- Body of a right-angle 150 A plug: insulates the copper contact and carries latch, seals and cable gland.
- Datum: pin axis (z) at the underside; cable along -y at z 11.5.
- Contact: lug 12.7 across from y +6.5 to -28, then 10.6 to -51, topped flat at z 11 as far as y -18; socket 11.2 across, z 11 to 27.
- Receptacle shroud: 20.2 outside, 15.6 inside, end at z 12.5; ribs at its root down to z 24.
- O-ring 12.5 x 1.8 at z 15.1; above it a guard tube is fixed, from z 16.3.
- Button: slides 3 mm along x at z 16.6, y -16.1 to -7.2; barb stops at x 6.5; spring 2.8 across at y -14.7.
- Gland nut: 19 x 1.5 thread, stops at y -23.5; O-ring 15.5 x 2. Clamp sleeve: 13.2/15 nose, six 1.5 notches, at y -34.5.
- 150 N pull; V-0; 125 °C; 100,000 yearly.

An L-shaped contact cannot slide into a closed body, and a split body would have a seam to seal. So the elbow is injection moulded round the contact, in PA6-GF30 V0.

Without its grip ribs it is 25 wide; it is 23 high, 1 mm clear of the shroud's ribs. A 20.8 well takes the shroud, which stops on its floor. In the middle stands a spigot: a 15.2 step is one wall of the O-ring's groove, a 13 seat its floor, and the land above takes the guard tube.

The button's channel opens on one side and ends in a boss that centres the spring. A window in the roof catches the barb.

At the cable end a 16 mm neck holds the second O-ring ahead of the thread. Six keys, 1.2 wide, stop the clamp sleeve from turning. The plastic ends at y -35.5 and leaves the crimp barrel free. Pockets in the well's floor and beside the lug even the walls. Ribs outside give grip.

CAD program (CadQuery, mm):

```python
"""Elbow housing."""

from math import radians, tan
import cadquery as cq

draft, deep_draft = 1, 0.6                                      # degrees; the smaller on long cores that guide
lean = tan(radians(draft))
field_depth = 0.2                                               # blank fields for the ratings
elbow_w, elbow_h, axis_z, edge_r = 25, 23, 11.5, 0.5
belly_z, belly_r, boss_d, boss_h = 3, 2, 18, 0.8
block_y, flare_l, shoulder_y = 18, 3, 23.5
cone_r, cone_angle = 11.2, 36
grip_ribs, grip_rib_w, grip_rib_h = [(7, -17), (11, 1), (15, 1)], 1.6, 0.6  # height, and y where each ends
pocket_x, pocket_y, pocket_r, pocket_depth = (1.3, 10.5), (-17, 0), 13, 1.2
label_w, label_h, label_y = 9.6, 2.6, -20
window_x, window_y = (2, 6.5), (-17, -13.2)
gland_d = 19
gland_l = 11
gland_land, gland_groove_d, gland_groove_w, lug_collar = 0.7, 16, 2.6, 1
gland_neck = shoulder_y + gland_land + gland_groove_w
spigot_groove, spigot_groove_depth = (12.8, 15.2), 2.5          # takes the inner sleeve's nose
keys, key_w, key_h = 6, 1.2, 1.5                                # on that groove's floor, against the cable's twist
well_d, well_z = 20.8, 12.5                                     # takes the shroud, whose end stops on its floor
seat_d, seat_z, seat_w, step_d = 13, 15.1, 2.4, 15.2            # groove of the interface O-ring, between a step and the mating tube
seat_low, seat_top = seat_z - seat_w / 2, seat_z + seat_w / 2
coring_r, coring_w, coring_z = 8.3, 9, 5                        # three pockets in the well's floor even the walls
coring_x, coring_rib = (7.7, 10.3), 1.6                         # pockets beside the lug
corings = [((-20, -8), 10.8), ((-20, -17.7), 20.4)]             # their y and their height
tube_top = 34
weld_l = 2
guard_l = 7
button_z, button_travel = 16.6, 3
pad_x, pad_t, pad_y, pad_w, pad_h, pad_r = 14, 2.2, -11.8, 9.6, 7.6, 1.6
pad_play = 0.35
thumb_w, thumb_h, thumb_r, thumb_depth = 13.8, 10.6, 3, 1.8
bar_end, bar_h, bar_front, bar_back = -8.1, 6.2, -16.1, -12.6   # at the far end
play = 0.12                                                     # a side in the channel
catch_y = -7.2
catch_z = -1.2
spring_y = -14.7
spring_d = 2.8
spring_wire = 0.4
spring_boss = 2
pad_back, channel_end = pad_x - pad_t, bar_end - button_travel
crimp_d, crimp_bore, crimp_depth, lug_l = 10.6, 8.2, 14, 51     # lug barrel for 35 mm2
lug_head_d, lug_back, lug_head_l, lug_taper = 12.7, 6.5, 28, 1.5
lug_flat, lug_flat_l, lug_hole = -0.5, 18, 5.1
socket_d = 11.2
peg_l = 4.5
socket_z, socket_top = axis_z + lug_flat, tube_top - guard_l
socket_l = socket_top - socket_z
CABLE = cq.Location((0, 0, axis_z), (1, 0, 0), 90)              # its z runs along the cable, away from the pin


def turned(*outline):
    """A round body about Z from its (radius, z) outline."""
    return cq.Workplane("XZ").polyline(outline).close().revolve(360, (0, 0, 0), (0, 1, 0))


def between(xs, ys, z=0):
    """A rectangle between two x and two y, at a height."""
    return cq.Workplane("XY", origin=(sum(xs) / 2, sum(ys) / 2, z)).rect(xs[1] - xs[0], ys[1] - ys[0])


def round_ended(radius, z):
    """The elbow's outline from above: straight sides from the shoulder, and a half circle."""
    return (cq.Workplane("XY", origin=(0, 0, z))
            .moveTo(-radius, -shoulder_y).lineTo(radius, -shoulder_y).lineTo(radius, 0)
            .threePointArc((0, radius), (-radius, 0)).close())


def rounded(width, height, radius):
    """A rectangle with round corners."""
    return cq.Sketch().rect(width, height).vertices().fillet(radius)


def pad_recess(x, width, height, radius, length, taper):
    """A recess round the button's pad, from x along X; it narrows with a positive taper."""
    inset = abs(length) * tan(radians(taper))
    far = rounded(width - 2 * inset, height - 2 * inset, radius - inset)
    return (cq.Workplane("YZ", origin=(x, pad_y, button_z))
            .placeSketch(rounded(width, height, radius), far.moved(cq.Location((0, 0, length))))
            .loft(ruled=True))


def channel_outline(spread):
    """The (y, z) outline of the button's channel, widened by spread on every side."""
    front, back, catch = bar_front - play - spread, bar_back + play + spread, catch_y + play + spread
    low, step = button_z - bar_h / 2 - play - spread, button_z + catch_z - play - spread
    top = button_z + bar_h / 2 + play + spread
    return [(front, low), (back, low), (back, step), (catch, step), (catch, top), (front, top)]


def make_lug():
    head, outside, bore = lug_head_d / 2, crimp_d / 2, crimp_bore / 2
    lug = turned((0, -lug_back), (head - 0.5, -lug_back), (head, 0.5 - lug_back), (head, lug_head_l), (outside, lug_head_l + lug_taper),
                 (outside, lug_l - 0.3), (outside - 0.3, lug_l), (bore + 0.4, lug_l), (bore, lug_l - 0.4),
                 (bore, lug_l - crimp_depth), (0, lug_l - crimp_depth - bore * tan(radians(20))))
    # the flat carries the socket, and passes under the shroud and the button
    lug = lug.cut(between((-lug_head_d, lug_head_d), (lug_flat, lug_head_d), -lug_back).extrude(lug_flat_l + lug_back))
    return lug.cut(cq.Workplane("XZ", origin=(0, lug_head_d, 0)).circle(lug_hole / 2).extrude(2 * lug_head_d))


def button_room():
    """The thumb well, the pad's recess and the channel that guides the button."""
    well = pad_recess(elbow_w / 2, thumb_w, thumb_h, thumb_r, -thumb_depth, 25)
    recess = pad_recess(pad_back - button_travel - 0.1, pad_w + 2 * pad_play, pad_h + 2 * pad_play, pad_r + pad_play,
                        pad_t + 1, -draft)
    length = pad_back - channel_end
    channel = (cq.Workplane("YZ", origin=(channel_end, 0, 0))
               .polyline(channel_outline(0)).close()
               .workplane(offset=length)
               .polyline(channel_outline(length * tan(radians(deep_draft)))).close()
               .loft(ruled=True))
    return well.union(recess).union(channel)


r, land, end = elbow_w / 2, shoulder_y + gland_land, shoulder_y + gland_l
elbow = round_ended(r, belly_z).extrude(elbow_h - belly_z)
elbow = elbow.faces("<Z").edges("not <Y").fillet(belly_r)
boss = turned((0, belly_z - boss_h), (boss_d / 2, belly_z - boss_h), (boss_d / 2 + 0.2, belly_z), (0, belly_z))
elbow = elbow.union(boss.faces("<Z").edges().fillet(edge_r))

# square block at the cable end, its corners taken off by a cone
block = (cq.Workplane("YZ", origin=(-r, 0, 0))
         .polyline([(-shoulder_y, 0), (-block_y, 0), (flare_l - block_y, belly_z), (flare_l - block_y + belly_r, belly_z + belly_r),
                    (-shoulder_y, belly_z + belly_r)])
         .close().extrude(2 * r))
elbow = elbow.union(block)
elbow = elbow.faces("<Z").edges("|Y").fillet(edge_r)
elbow = elbow.faces(">Z").edges("not <Y").fillet(edge_r)
cone = turned((cone_r, shoulder_y), (elbow_w, shoulder_y - (elbow_w - cone_r) * tan(radians(cone_angle))), (elbow_w, end), (cone_r, end))
elbow = elbow.cut(cone.val().moved(CABLE))

# gland thread behind its O-ring groove
inner, outer = (d / 2 for d in spigot_groove)
gland = turned((0, shoulder_y), (gland_d / 2, shoulder_y), (gland_d / 2, land), (gland_groove_d / 2, land),
               (gland_groove_d / 2, gland_neck), (gland_d / 2 - 0.5, gland_neck), (gland_d / 2, gland_neck + 0.5),
               (gland_d / 2, end - 0.7), (gland_d / 2 - 0.7, end), (outer, end), (outer, end - spigot_groove_depth),
               (inner, end - spigot_groove_depth), (inner - 0.1, end + lug_collar), (0, end + lug_collar))
elbow = elbow.union(gland.val().moved(CABLE))
key_ring = (cq.Workplane("XY", origin=(0, 0, end - spigot_groove_depth))
            .polarArray((inner + outer) / 2, 0, 360, keys)
            .rect(outer - inner + 1, key_w).extrude(key_h))
elbow = elbow.union(key_ring.val().moved(CABLE))

for z, y in grip_ribs:
    low = z - grip_rib_w / 2
    rib = (round_ended(r + grip_rib_h, low).extrude(grip_rib_w)
           .cut(between((-elbow_w, elbow_w), (-shoulder_y - 1, y), low - 1).extrude(grip_rib_w + 2)))
    elbow = elbow.union(rib.faces("|Z or <Y").edges().fillet(edge_r))

# well for the shroud, and the corings round the lug
elbow = elbow.cut(turned((0, well_z), (well_d / 2, well_z), (well_d / 2 + (elbow_h - well_z) * lean, elbow_h - 0.4),
                         (well_d / 2 + 0.5, elbow_h), (0, elbow_h)))
inset = (well_z - coring_z) * lean
coring = (cq.Workplane("XY", origin=(0, coring_r + r / 2, well_z))
          .rect(coring_w, r)
          .workplane(offset=coring_z - well_z)
          .rect(coring_w - 2 * inset, r - 2 * inset)
          .loft(ruled=True)
          .intersect(turned((0, coring_z), (well_d / 2 - inset, coring_z), (well_d / 2, well_z), (0, well_z))))
for angle in (-90, 0, 90):
    elbow = elbow.cut(coring.rotate((0, 0, 0), (0, 0, 1), angle))

beside = between((coring_rib / 2, sum(coring_x) / 2), corings[0][0]).extrude(axis_z - 2, taper=draft)
beside = beside.cut(cq.Workplane("XZ", origin=(0, lug_l, axis_z)).circle(coring_x[0]).extrude(2 * lug_l))
for ys, height in corings:
    beside = beside.union(between(coring_x, ys).extrude(height, taper=draft))
elbow = elbow.cut(beside).cut(beside.mirror("YZ"))

# shallow pockets, rating fields, and the window that takes the button's barb
pocket = (between(pocket_x, pocket_y, elbow_h - pocket_depth).extrude(pocket_depth)
          .cut(cq.Workplane("XY", origin=(0, 0, elbow_h - pocket_depth - 1)).circle(pocket_r).extrude(pocket_depth + 2))
          .edges("|Z").fillet(0.6))
elbow = elbow.cut(pocket).cut(pocket.mirror("YZ"))
elbow = elbow.cut(cq.Workplane("XY", origin=(0, label_y, elbow_h - field_depth))
                  .placeSketch(rounded(label_w, label_h, edge_r)).extrude(field_depth))
elbow = elbow.cut(cq.Workplane("YZ", origin=(-r, pad_y, button_z))
                  .placeSketch(rounded(pad_w, pad_h, pad_r)).extrude(field_depth))
window_z = button_z + bar_h / 2
elbow = elbow.cut(between(window_x, window_y, window_z).extrude(elbow_h - window_z))

# the button's channel ends in the spring's boss
elbow = elbow.cut(button_room())
spring_r = spring_d / 2 - spring_wire - 0.1
elbow = elbow.union(cq.Workplane(obj=cq.Solid.makeCone(
    spring_r, spring_r - spring_boss * tan(radians(5)), spring_boss,
    cq.Vector(channel_end, spring_y, button_z), cq.Vector(1, 0, 0))))

# spigot round the socket: the O-ring's seat, and above it the land that the mating tube is welded to
elbow = elbow.union(turned((0, well_z), (step_d / 2, well_z), (step_d / 2, seat_low), (seat_d / 2, seat_low),
                           (seat_d / 2, seat_top + weld_l), (0, seat_top + weld_l)))

# the room of the contact, which it is moulded round
elbow = elbow.cut(make_lug().val().moved(CABLE))
elbow = elbow.cut(cq.Workplane("XY", origin=(0, 0, socket_z)).circle(socket_d / 2).extrude(socket_l))
elbow = elbow.cut(cq.Workplane("XY", origin=(0, 0, socket_z - peg_l)).circle(lug_hole / 2).extrude(peg_l))

result = elbow
```
